A servo motor's optical position sensor is built on this base and comes off the motor with it. Sizes are in mm from its mounting face: in front is a 64 register 6.5 deep, with four M4 threads at R42 from 45° and 8.5 wide screw heads at R42 from 0° to keep clear of, and the drive coupling starts to engage with 4 of travel left; behind, a shaft runs in two 8 × 16 × 5 ball bearings, 2.5 apart, from 2.5 to 15, bonded in under 15 N of preload. The detector board lies flat at 17, held by M2 screws at x 25, y ±11.5 with solder joints round x 27.5, y 0; a dust cover 63.2 inside reaches 1.5 past that level and takes three M3 screws at R28 from 60°, and we need 30,000 a year.

Nothing here needs to be thick, so the base is pressure die cast in A380 with walls of 2.5 to 5 mm and a deck of 4 mm, and only the fitting faces are machined.

The pilot is 63.95 mm across and 6 mm long. It enters the register 2 mm before the coupling starts to engage, so the slots meet already centred. Pilot, flange face and bearing bore are turned in one chucking, which puts the sensor's shaft on the register's axis.

The flange is a 70 mm square. Its corners reach the M4 screws, while its sides, 35 mm out, pass the neighbouring screw heads, which begin at 37.75 mm.

The bearing bore is 16.02 mm, so the rings slide in and are bonded, against a shoulder at 15 mm.

The deck is faced flat at 17 mm, with a pocket 1.2 mm deep under the solder joints so that the board lies down fully. Its edge is turned to 62.8 mm and steps down 2 mm for the dust cover. Bosses below lengthen the M2 and M3 threads.

CAD program (build123d, mm):

```python
"""Encoder base. z runs along the shaft toward the rear, and the mounting face lies at z = 155."""

from functools import cache
from math import cos, radians, sin, tan
from build123d import *

BASE_STOCK = 0.6
DRAFT_IN = 2
CAST_R = 2
LEAD_IN, SMALL_EDGE = 0.5, 0.3
TAP_DRILL = {2: 1.6, 3: 2.5, 4: 3.3, 5: 4.2, 6: 5, 8: 6.8}
RUN_OUT = {3: 2, 4: 2, 6: 3, 8: 2}  # drilled below a blind thread
CLEARANCE = {2: 2.2, 3: 3.4, 4: 4.5, 5: 5.5, 6: 6.6}
DRILL_POINT = 140
BEARING_SLIDE = 0.02
SLEEVE_PLAY = 0.05
ENCODER_Z = 155
SUPPORT_SCREW_R = 42
BASE_SQUARE, BASE_T, BASE_PILOT_D, BASE_PILOT_H = 70, 4, 64, 6  # the pilot guides before the coupling meets, and the screws bite only once that is in
BASE_D, BASE_ROOM_D, DECK_Z, DECK_T, DECK_D = 67, 59, 172, 4, 62.8
SMALL_BEARING = (8, 16, 5)
SMALL_BEARING_Z = 157.5
SPACER_W = 2.5
SMALL_HUB_D = 23
SMALL_SHOULDER_D = 14
HOLDER_LIP = 1.5
POST_R = 28
POST_ANGLE = 60
DETECTOR_SCREWS = [(25, -11.5), (25, 11.5)]
LINK_X = 27.5
SECOND_BEARING_Z = SMALL_BEARING_Z + SMALL_BEARING[2] + SPACER_W
SMALL_SHOULDER_Z = SECOND_BEARING_Z + SMALL_BEARING[2]


def polar(r, angle):
    return r * cos(radians(angle)), r * sin(radians(angle))


def ring_of(r, count, first=0):
    return [polar(r, first + 360 * k / count) for k in range(count)]


def slope(angle):
    return tan(radians(angle))


def square(side, r):
    return [(sx * side / 2, sy * side / 2, r) for sx, sy in ((1, 1), (-1, 1), (-1, -1), (1, -1))]


ENCODER_SCREWS = ring_of(SUPPORT_SCREW_R, 4, 45)
POSTS = ring_of(POST_R, 3, POST_ANGLE)


def outline(corners, plane=Plane.XY):
    """A sketch through corners (x, y) or (x, y, radius)."""
    if sum(a[0] * b[1] - b[0] * a[1] for a, b in zip(corners, [*corners[1:], corners[0]])) < 0:
        corners = corners[::-1]
    with BuildSketch(plane) as sketch:
        Polygon(*[c[:2] for c in corners], align=None)
        for radius in sorted({c[2] for c in corners if len(c) > 2 and c[2]}):
            spots = [Vector(c[:2]) for c in corners if c[2:] == (radius,)]
            fillet([v for v in sketch.vertices() if any((Vector(v) - s).length < 1e-4 for s in spots)], radius)
    return sketch.sketch


def section(*corners):
    """Half of a round piece, through corners (radius, z), ready to revolve about z."""
    return outline(list(corners), Plane.XZ)


def drilled(*steps, point=True):
    """A stepped hole that runs down from z = 0 through (diameter, depth) pairs and ends in the drill's point."""
    d, depth = steps[-1]
    with BuildPart() as hole:
        revolve(section((0, 0), *[(w / 2, -z) for w, z in steps], (0, -depth - point * d / 2 / slope(DRILL_POINT / 2))), Axis.Z)
    return hole.part


def drill_depth(size, depth):
    return depth + RUN_OUT[size]


def tapped(size, depth, mouth=None, through=False, cone=90):
    """A countersunk tapped hole, its thread at the major diameter."""
    mouth = mouth or size + 0.4
    thread = [(mouth, 0), (size, (mouth - size) / 2 / slope(cone / 2)), (size, depth)]
    return drilled(*thread, point=False) if through else drilled(*thread, (TAP_DRILL[size], depth), (TAP_DRILL[size], drill_depth(size, depth)))


DECK_STEP_Z = DECK_Z - HOLDER_LIP - 0.5
LINK_SLOT = (3, 9.5)
SMALL_HUB_Z, POST_BOSS_Z, DETECTOR_BOSS_Z = SMALL_BEARING_Z, DECK_Z - 9, DECK_Z - 6.5
SMALL_SEAT_R = (SMALL_BEARING[1] + BEARING_SLIDE) / 2  # both outer rings slide in and are bonded under preload
SMALL_BORE = [(SMALL_SEAT_R + SMALL_EDGE, SMALL_HUB_Z), (SMALL_SEAT_R, SMALL_HUB_Z + SMALL_EDGE), (SMALL_SEAT_R, SMALL_SHOULDER_Z, 0.2),
              (SMALL_SHOULDER_D / 2, SMALL_SHOULDER_Z), (SMALL_SHOULDER_D / 2, DECK_Z + 1)]


@cache
def base_casting():
    """The encoder's base as it leaves the die, which parts at the face of its flange."""
    face, nose, top, under = ENCODER_Z - BASE_STOCK, ENCODER_Z - BASE_PILOT_H - BASE_STOCK, DECK_Z + BASE_STOCK, DECK_Z - DECK_T
    pilot, room, hub, seat = BASE_PILOT_D / 2 + BASE_STOCK, BASE_ROOM_D / 2, SMALL_HUB_D / 2, SMALL_BEARING[1] / 2 - BASE_STOCK / 2
    with BuildPart() as casting:
        extrude(outline(square(BASE_SQUARE, 5), Plane.XY.offset(face)), BASE_T + BASE_STOCK, taper=DRAFT_IN + 1)
        revolve(section((0, nose), (pilot - 0.2, nose), (pilot, face), (BASE_D / 2 + 0.6, face), (BASE_D / 2, DECK_STEP_Z - 1), (DECK_D / 2 + BASE_STOCK, DECK_STEP_Z + BASE_STOCK),
                        (DECK_D / 2 + BASE_STOCK - 0.1, top), (0, top)), Axis.Z)
        revolve(section((0, nose), (room, nose), (room - 0.8, under, CAST_R), (hub + 0.7, under, CAST_R), (hub, SMALL_HUB_Z - BASE_STOCK), (seat, SMALL_HUB_Z - BASE_STOCK),
                        (seat - 0.7, SMALL_SHOULDER_Z - BASE_STOCK), (SMALL_SHOULDER_D / 2 - BASE_STOCK, SMALL_SHOULDER_Z - BASE_STOCK), (SMALL_SHOULDER_D / 2 - BASE_STOCK - 0.3, top), (0, top)),
                Axis.Z, mode=Mode.SUBTRACT)
        with BuildSketch(Plane.XY.offset(under + 1)):
            with Locations(*POSTS):
                Circle(4)
        extrude(amount=POST_BOSS_Z - under - 1, taper=2 * DRAFT_IN)
        with BuildSketch(Plane.XY.offset(under + 1)):
            with Locations(*DETECTOR_SCREWS):
                Circle(2.8)
        extrude(amount=DETECTOR_BOSS_Z - under - 1, taper=2 * DRAFT_IN)
        with BuildSketch(Plane.XY.offset(top)):  # keeps clear of the detector board's solder joints
            with Locations((LINK_X, 0)):
                RectangleRounded(LINK_SLOT[0] + 1.5, LINK_SLOT[1] + 1.5, 1.5)
        extrude(amount=-BASE_STOCK - 1.2, taper=3 * DRAFT_IN, mode=Mode.SUBTRACT)
    return casting.part


pilot, nose, deck = (BASE_PILOT_D - SLEEVE_PLAY) / 2, ENCODER_Z - BASE_PILOT_H, DECK_D / 2
with BuildPart() as base:
    add(base_casting())
    revolve(section((0, nose), (pilot - LEAD_IN, nose), (pilot, nose + LEAD_IN), (pilot, ENCODER_Z, 0.4), (BASE_SQUARE, ENCODER_Z), (BASE_SQUARE, nose - 2), (0, nose - 2)), Axis.Z, mode=Mode.SUBTRACT)
    revolve(section((0, nose), (SMALL_HUB_D / 2 + 1, nose), (SMALL_HUB_D / 2 + 1, SMALL_HUB_Z), *SMALL_BORE, (0, SMALL_BORE[-1][1])), Axis.Z, mode=Mode.SUBTRACT)
    revolve(section((0, DECK_Z), (deck - SMALL_EDGE, DECK_Z), (deck, DECK_Z - SMALL_EDGE), (deck, DECK_STEP_Z, 0.4), (BASE_D, DECK_STEP_Z), (BASE_D, DECK_Z + 2), (0, DECK_Z + 2)), Axis.Z, mode=Mode.SUBTRACT)
    with Locations(*ENCODER_SCREWS):
        Hole(CLEARANCE[4] / 2, 2 * DECK_Z)
    with Locations(*[(x, y, DECK_Z) for x, y in POSTS]):
        add(tapped(3, DECK_Z - POST_BOSS_Z, through=True), mode=Mode.SUBTRACT)
    with Locations(*[(x, y, DECK_Z) for x, y in DETECTOR_SCREWS]):
        add(tapped(2, DECK_Z - DETECTOR_BOSS_Z, through=True), mode=Mode.SUBTRACT)

result = base.part
```
